This cross wall stands in the welded frame of a low towing robot, between its drive bay and its battery drawer; 300 are needed a year. It joins the floor plate and two side walls 410 mm apart, whose inner faces curve inward from 207 mm above the floor plate. Two deck covers meet 22 mm behind its front face, with their undersides 227 mm up and M4 screws 8.5 mm either side of the joint, 150 mm left and right of the middle. A lift motor bears on the front face, its case reaching 220 mm up. Its axis is 180 mm up, with four M6 screws on a 65 mm circle at 45 degrees, and it is pressed down with 1,360 N, 85 mm ahead of the face. A drawer rail on the rear face takes M5 screws 40 mm up, at 192 and 122 mm left and 122 mm right. Cable grommets for 36 mm holes sit 120 mm each side, 190 mm up.

The wall has to hold a motor, guide a drawer and carry two covers, so one bent sheet does all three. It is laser-cut from 5 mm S235, which welds to the frame.

The motor is the hard load: 1,360 N at 85 mm is 116 N m. Its screws stand 46 mm apart in height, so each of the upper two pulls with about 1.3 kN.

The top is bent rearward into a flange that reaches 42 mm from the front face, wide enough for both rows of cover screws. Bent forward, its inside round of 5 mm would meet the motor's case. The flange is 368 mm wide and the web's upper corners are cut off at a slant, which keeps both clear of the curved walls.

The four M4 holes in the flange are drilled and tapped once the frame is welded. The front two stand only 3.5 mm behind the end of the bend, which would draw them oval if they were laser-cut in the flat sheet. Motor and rail screws pass through clearance holes of 6.6 and 5.5 mm.

The part in FreeCAD (millimetres):

```python
"""Middle bulkhead, at its place in the robot: z is up from the ground, with the floor plate's top at 60; x runs rearward, with the wall's front face at 240; left is -y."""

import math
import FreeCAD as App
import Part
from FreeCAD import Vector

HALF = 208                      # half the width over the side walls
WALL = 3
INSIDE = HALF - WALL
DECK_Z = 290
DECK_T = 3
UNDER_DECK = DECK_Z - DECK_T
SHOULDER_R, SHOULDER_ANGLE = 27, 60
SHOULDER_Z = DECK_Z - SHOULDER_R * math.sin(math.radians(SHOULDER_ANGLE))
FLOOR_Z, FLOOR_T = 54, 6
FLOOR_TOP = FLOOR_Z + FLOOR_T
BULKHEAD_T, BULKHEAD_FLANGE, FLANGE_HALF = 5, 42, 184
MID_BULKHEAD_X = 240            # the outer face of the bend
COVER_X = MID_BULKHEAD_X + 22
COVER_SCREW_Y, COVER_EDGE = 150, 8.5
SMALL_WAY = (120, 250, 36)
SLIDE_Z = 100
SLIDE_SCREW_Y = (-192, -122, 122)
LIFT_Z = 240
LIFT_PCD = 65
CLEAR = {3: 3.4, 4: 4.5, 5: 5.5, 6: 6.6, 8: 9}
UP = Vector(0, 0, 1)
FORE = Vector(-1, 0, 0)
AFT = Vector(1, 0, 0)


def polar(radius, angle):
    return radius * math.cos(math.radians(angle)), radius * math.sin(math.radians(angle))


def ring_of(diameter, count, start=45):
    return [polar(diameter / 2, start + k * 360 / count) for k in range(count)]


def holes(places, way, d, depth):
    """Cutters that start at the places and go in against the given way."""
    return [Part.makeCylinder(d / 2, depth, Vector(*place), way * -1) for place in places]


def bent(x, way, thickness, radius):
    """The section of the sheet, with that inside radius at the bend."""
    y = -INSIDE
    outer = radius + thickness
    bend_x, bend_z = x + way * outer, UNDER_DECK - outer
    end_x = x + way * BULKHEAD_FLANGE

    def arc(r):
        across, up = polar(r, 45)
        return Part.Arc(Vector(bend_x - way * r, y, bend_z),
                        Vector(bend_x - way * across, y, bend_z + up),
                        Vector(bend_x, y, bend_z + r)).toShape()

    front = Vector(x, y, FLOOR_TOP)
    back = Vector(x + way * thickness, y, FLOOR_TOP)
    end_top = Vector(end_x, y, UNDER_DECK)
    end_under = Vector(end_x, y, UNDER_DECK - thickness)
    return Part.Face(Part.Wire([
        Part.makeLine(front, Vector(x, y, bend_z)),
        arc(outer),
        Part.makeLine(Vector(bend_x, y, UNDER_DECK), end_top),
        Part.makeLine(end_top, end_under),
        Part.makeLine(end_under, Vector(bend_x, y, UNDER_DECK - thickness)),
        arc(radius),
        Part.makeLine(Vector(x + way * thickness, y, bend_z), back),
        Part.makeLine(back, front),
    ]))


def cover_screws(*xs):
    return [(x, y, UNDER_DECK) for x in xs for y in (-COVER_SCREW_Y, COVER_SCREW_Y)]


LIFT_SCREWS = [(y, LIFT_Z + z) for y, z in ring_of(LIFT_PCD, 4)]


def web_outline(x, top):
    """The frame's inside across, kept clear of the rolled shoulders."""
    right = [(INSIDE, FLOOR_TOP), (INSIDE, SHOULDER_Z - 4), (FLANGE_HALF, SHOULDER_Z + 4), (FLANGE_HALF, top)]
    corners = right + [(-y, z) for y, z in right[::-1]]
    return Part.Face(Part.makePolygon([Vector(x, y, z) for y, z in corners + corners[:1]]))


def bulkhead(x, way, screws_x, cable_way):
    """A web whose top is bent toward way, to carry two covers."""
    sheet = bent(x, way, BULKHEAD_T, BULKHEAD_T).extrude(Vector(0, 2 * INSIDE, 0))
    sheet = sheet.common(web_outline(x - 60, DECK_Z).extrude(Vector(120, 0, 0)))
    cutters = holes(cover_screws(screws_x - COVER_EDGE, screws_x + COVER_EDGE), UP, 4, BULKHEAD_T + 1)
    cutters += holes([(x + 10, s * cable_way[0], cable_way[1]) for s in (-1, 1)], AFT, cable_way[2], 20)
    return sheet.cut(cutters)


wall = bulkhead(MID_BULKHEAD_X, 1, COVER_X, SMALL_WAY)
wall = wall.cut(holes([(MID_BULKHEAD_X, y, z) for y, z in LIFT_SCREWS], FORE, CLEAR[6], BULKHEAD_T))
wall = wall.cut(holes([(MID_BULKHEAD_X, y, SLIDE_Z) for y in SLIDE_SCREW_Y], FORE, CLEAR[5], BULKHEAD_T))

result = wall.removeSplitter()
Part.show(result)
```
